- One half of the float that turns a pool cleaner back from the walls. With its opposite half it must hold at least 250 ml of air, for good.
- Datum: the hinge axis, square to the plane where the halves meet. Angles: 0 degrees along the arm, 90 away from the cleaner's tube.
- Link, caught between the halves: ring 6.5 mm thick, bore 28.4 mm, outer radius 18.5 mm, growing to 22 mm between 165 and 348 degrees. Its 27 mm wide stem leaves at 270 degrees; a flange lies 22.7 mm from the axis.
- Motion: rises 103 degrees from rest, and must stop there against the link.
- Room: 215 mm from the hinge along the arm. The cleaner's cover lies about 13 mm toward the tube from the hinge, at 125 to 150 mm out. Its skirt comes nearer: 10.5 mm at 157 mm out, where the float rests on its edge, and 8 mm at 172 mm out.
- Load: a 30 N knock, 160 mm out.
- Sun, chlorine, water at floor depth. 30,000 a year.

The link's ring is closed, so something must pass through it. Splitting the float lengthwise lets each half bring half of a hollow axle, 28 mm outside and 24 mm inside, and the joint needs no pin. ASA takes the sun and welds ultrasonically.

The air sits in a bulb at the end of a slim arm, 193 mm from the hinge at the tip, where it has most leverage. The wall is 2.4 mm. A knock of 30 N puts only a few MPa into the arm.

The eyelet floods, so a curved bulkhead at a radius of 28 mm parts it from the dry bulb. A slot, 7 mm wide in the joined float, runs from 62 to 350 degrees for the stem. At 62 degrees a 3.2 mm rib closes it. After 103 degrees of lift, this rib meets the link's shoulder at 165.

Round the sealed room the edge has a rebate, 1.7 mm deep, which takes the other half's tongue and hides the weld. Three flutes and a dimple mark the cheek.

The part in CadQuery (millimetres):

```python
"""Float left."""

import math
import cadquery as cq

DRAFT_ANGLE = 0.6
DRAFT = math.tan(math.radians(DRAFT_ANGLE))
WALL = 2.4
LATCH_PLAY = 0.3
LINK_RING_R = 18.5
EYE_R = 22.3
EYE_HALF = 16
EYE_BORE_R = 12
EYE_MOUTH_R = 19
EYE_THROAT = 6
AXLE_R, EYE_SLOT_W, EYE_SLOT_ANGLES, BULKHEAD_R, EYE_STOP_T = 14, 7, (62, 350), 28, 3.2
FLOAT = [(0, -3, 21, 0.8, 13, 0), (27, 4, 27, 1, 14, 0), (57, 13.5, 36, 1.2, 14, 0), (81, 20, 43.5, 1.8, 16, 0.1), (94, 16, 47.5, 2.8, 20.5, 0.5),
         (110, 2, 53, 4.2, 29, 0.9), (133, -11, 57.5, 5.5, 39.5, 1), (152, -10.5, 54.5, 7, 43, 1), (168, -4.5, 45.5, 9, 43, 0.9),
         (182, 4, 33, 10, 41, 0.6), (188, 8.5, 26, 7, 32, 0.6), (192, 12, 20.5, 3.5, 18, 0.7), (193.5, 14.5, 17.5, 1.2, 6, 0.7)]
FLOAT_SECTIONS, CREASE_R = 30, 2.5
SEAM_STEP = 1.6
SEAM_PLAY = 0.15
CHEEK_FLUTES = [[(122, 32), (143, 19), (168, 9)], [(125, 41), (149, 27), (173, 14.5)], [(135, 46), (156, 34.5), (177, 20)]]
CHEEK_FLUTE_R, CHEEK_FLUTE_DEPTH = 3.5, 1
DIMPLE_AT, DIMPLE_R, DIMPLE_DEPTH = (121, 38), 6, 0.9


def turned(points):
    """A closed outline on the XZ plane, revolved about Z."""
    return cq.Workplane("XZ").polyline(points).close().revolve(360, (0, 0, 0), (0, 1, 0))


def polar(radius, angle):
    return radius * math.cos(math.radians(angle)), radius * math.sin(math.radians(angle))


def surface_point(solid, x, y):
    """Where a line from above first meets the solid, and the normal there."""
    start = cq.Vector(x, y, 100)
    inside = cq.Edge.makeLine(start, cq.Vector(x, y, -1)).intersect(solid)
    point = max(inside.Vertices(), key=lambda v: v.Z).Center()
    face = solid.facesIntersectedByLine(start, cq.Vector(0, 0, -1))[0]
    return point, face.normalAt(point).normalized()


def sector(radii, start, end):
    middle = (start + end) / 2
    return (
        cq.Workplane("XY")
        .moveTo(*polar(radii[0], start))
        .threePointArc(polar(radii[0], middle), polar(radii[0], end))
        .lineTo(*polar(radii[1], end))
        .threePointArc(polar(radii[1], middle), polar(radii[1], start))
        .close()
    )


def split_bezier(points, t):
    """The control points of a Bezier curve's parts before and after t."""
    before, after = [], []
    while points:
        before.append(points[0])
        after.append(points[-1])
        points = [(a[0] + (b[0] - a[0]) * t, a[1] + (b[1] - a[1]) * t) for a, b in zip(points, points[1:])]
    return before, after[::-1]


def beside_bezier(points, t, distance):
    """The point that far to the right of a Bezier curve at t."""
    before, after = split_bezier(points, t)
    (x, y), dx, dy = after[0], after[1][0] - before[-2][0], after[1][1] - before[-2][1]
    length = math.hypot(dx, dy)
    return x + distance * dy / length, y - distance * dx / length


def round_crease(first, second, radius):
    """Two Bezier curves that meet in a crease, cut back to where an arc of the radius touches them."""
    cross = lambda a, b: a[0] * b[1] - a[1] * b[0]
    s, t, h = 1, 0, 1e-6
    # The arc grows from the crease to its full radius, then settles
    for k in range(1, 61):
        r = radius * min(k / 40, 1)
        p, q = beside_bezier(first, s, r), beside_bezier(second, t, r)
        dp = [(b - a) / h for a, b in zip(p, beside_bezier(first, s + h, r))]
        dq = [(b - a) / h for a, b in zip(q, beside_bezier(second, t + h, r))]
        gap = (q[0] - p[0], q[1] - p[1])
        s, t = s + cross(gap, dq) / cross(dp, dq), t + cross(gap, dp) / cross(dp, dq)
    return split_bezier(first, s)[0], split_bezier(second, t)[1]


def float_rows(wall):
    """The float's sections at even steps, on curves that never overshoot; with a wall, those of its room."""
    steps = [math.hypot(b[0] - a[0], max(abs(q - p) for p, q in zip(a[1:5], b[1:5]))) for a, b in zip(FLOAT, FLOAT[1:])]
    rates = [[(q - p) / h for p, q in zip(a, b)] for a, b, h in zip(FLOAT, FLOAT[1:], steps)]
    slopes = [rates[0], *([2 * p * q / (p + q) if p * q > 0 else 0 for p, q in zip(a, b)] for a, b in zip(rates, rates[1:])), rates[-1]]
    rows = []
    for i in range(FLOAT_SECTIONS):
        s, k = i * sum(steps) / (FLOAT_SECTIONS - 1), 0
        while k < len(steps) - 1 and s > steps[k]:
            s, k = s - steps[k], k + 1
        t, h = s / steps[k], steps[k]
        rows.append([(1 + 2 * t) * (1 - t) ** 2 * a + t * (1 - t) ** 2 * h * p + t * t * (3 - 2 * t) * b + t * t * (t - 1) * h * q for a, b, p, q in zip(FLOAT[k], FLOAT[k + 1], slopes[k], slopes[k + 1])])
    if not wall:
        return rows
    inner = []
    for k, (x, belly, back, crown, half, swell) in enumerate(rows):
        a, b = rows[max(k - 1, 0)], rows[min(k + 1, len(rows) - 1)]
        steep = lambda i, most: min(math.hypot(1, (b[i] - a[i]) / (b[0] - a[0])), most)
        tip = max(0, 1 - (FLOAT[-1][0] - x) / 25)
        belly, back = belly + wall * steep(1, 1.5), back - wall * steep(2, 1.5)
        thick = rows[k][2] - rows[k][1]
        if tip:
            middle, room = (rows[k][1] + rows[k][2]) / 2, max(back - belly + 2.2 * wall * tip ** 2, 0.45 * thick)
            belly, back = middle - room / 2, middle + room / 2
        inner.append([x - wall * tip ** 2, belly, back, crown * (back - belly) / thick, max(half - wall * steep(4, 1.15) * (1 - 0.3 * tip), 0.6 * half), swell])
    return inner


def float_form(wall):
    """Half of the arm and bulb, above the seam; with a wall, the room in it."""
    sections = []
    for x, belly, back, crown, half, swell in float_rows(wall):
        crease = (back - crown, half)
        cheek, top = round_crease(
            [(belly, 0), (belly + 0.02 * half, (0.8 - 0.3 * swell) * half), (belly + (0.05 + 0.37 * swell) * (crease[0] - belly), (0.8 + 0.33 * swell) * half), crease],
            [crease, (back - 0.2 * crown, 0.55 * half), (back, 0)],
            min(CREASE_R - wall / 2, 0.15 * (back - belly)),
        )
        sections.append(
            cq.Workplane("YZ", origin=(x, 0, 0))
            .moveTo(*cheek[0])
            .bezier(cheek[1:], includeCurrent=True)
            .tangentArcPoint(top[0], relative=False)
            .bezier(top[1:], includeCurrent=True)
            .close()
            .val()
        )
    return cq.Workplane(obj=cq.Solid.makeLoft(sections))


def seam(inset, depth):
    """The sealed room's seam, that far inside the skin and that deep to both sides."""
    rows = float_rows(inset)
    outline = [(r[0], r[1]) for r in rows[:-1]] + [(rows[-1][0], (rows[-1][1] + rows[-1][2]) / 2)] + [(r[0], r[2]) for r in rows[-2::-1]]
    return (
        cq.Workplane("XY").spline(outline).close().extrude(depth, both=True)
        .cut(cq.Workplane("XY").circle(BULKHEAD_R + inset).extrude(depth + 1, both=True))
    )


def float_shell():
    """What both halves of the float share."""
    drum = EYE_R - WALL
    lean = EYE_HALF * DRAFT
    stop = (
        cq.Workplane("YZ", origin=(AXLE_R, 0, 0))
        .polyline([(-EYE_STOP_T, 0), (0, 0), (lean, EYE_HALF), (-EYE_STOP_T - lean, EYE_HALF)])
        .close()
        .extrude(BULKHEAD_R + 1 - AXLE_R)
        .rotate((0, 0, 0), (0, 0, 1), EYE_SLOT_ANGLES[0])
        .cut(cq.Workplane("XY").cylinder(EYE_SLOT_W, LINK_RING_R + LATCH_PLAY))
    )

    room = float_form(WALL).union(cq.Workplane(obj=cq.Solid.makeCone(drum + 0.2, drum - 0.2, EYE_HALF - 4)))
    # The bulkhead keeps the flooded eyelet apart from the dry bulb; the axle carries the link's ring
    room = room.cut(turned([(BULKHEAD_R, 0), (BULKHEAD_R + WALL, 0), (BULKHEAD_R + WALL + 0.3, EYE_HALF), (BULKHEAD_R - 0.3, EYE_HALF)]))
    room = room.cut(turned([(0, 0), (AXLE_R, 0), (AXLE_R, EYE_SLOT_W / 2), (AXLE_R + 1.7, EYE_SLOT_W / 2), (AXLE_R + 1.8, EYE_THROAT + 1.2), (drum - 1, EYE_HALF - 4.5), (EYE_R, EYE_HALF - 4.5),
                            (EYE_R, EYE_HALF), (0, EYE_HALF)]))
    # Rib at the slot's end, which meets the link's horn
    room = room.cut(stop)

    shell = float_form(0)
    skin = shell.val()
    for flute in CHEEK_FLUTES:
        course = cq.Edge.makeThreePointArc(*(cq.Vector(*p) for p in flute))
        path = []
        for k in range(5):
            spot = course.positionAt(k / 4)
            point, normal = surface_point(skin, spot.x, spot.y)
            path.append(point + normal * (CHEEK_FLUTE_R + 0.3 - (CHEEK_FLUTE_DEPTH + 0.3) * math.sin(k * math.pi / 4) ** 0.5))
        line = cq.Edge.makeSpline(path)
        along = line.tangentAt(0)
        start = cq.Plane(origin=path[0], xDir=along.cross(cq.Vector(0, 0, 1)).cross(along), normal=along)
        shell = shell.cut(cq.Workplane(start).circle(CHEEK_FLUTE_R).sweep(line))
    # Dimple at the head of the middle flute
    point, normal = surface_point(skin, *DIMPLE_AT)
    shell = shell.cut(cq.Workplane("XY").sphere(DIMPLE_R).translate(point + normal * (DIMPLE_R - DIMPLE_DEPTH)))
    eye = turned([(0, 0), (EYE_R + 0.2, 0), (EYE_R - 0.5, EYE_HALF), (0, EYE_HALF)]).faces(">Z").edges("%CIRCLE").fillet(1.2)
    shell = shell.union(eye).cut(room)
    # Flared mouth, and the slot that the link's stem swings in
    shell = shell.cut(turned([(0, -1), (EYE_BORE_R, -1), (EYE_BORE_R + 0.2, EYE_THROAT), (EYE_BORE_R + 1.5, EYE_THROAT + 0.5), (EYE_MOUTH_R, EYE_HALF - 1), (EYE_MOUTH_R + 0.8, EYE_HALF + 0.1), (0, EYE_HALF + 0.1)]))
    return shell.cut(sector((LINK_RING_R, BULKHEAD_R - 0.5), *EYE_SLOT_ANGLES).extrude(EYE_SLOT_W / 2, both=True))


def make_float_left():
    # Rebate of the welded seam
    return float_shell().cut(seam(WALL / 2 - SEAM_PLAY, SEAM_STEP + 0.1))


result = make_float_left()
```
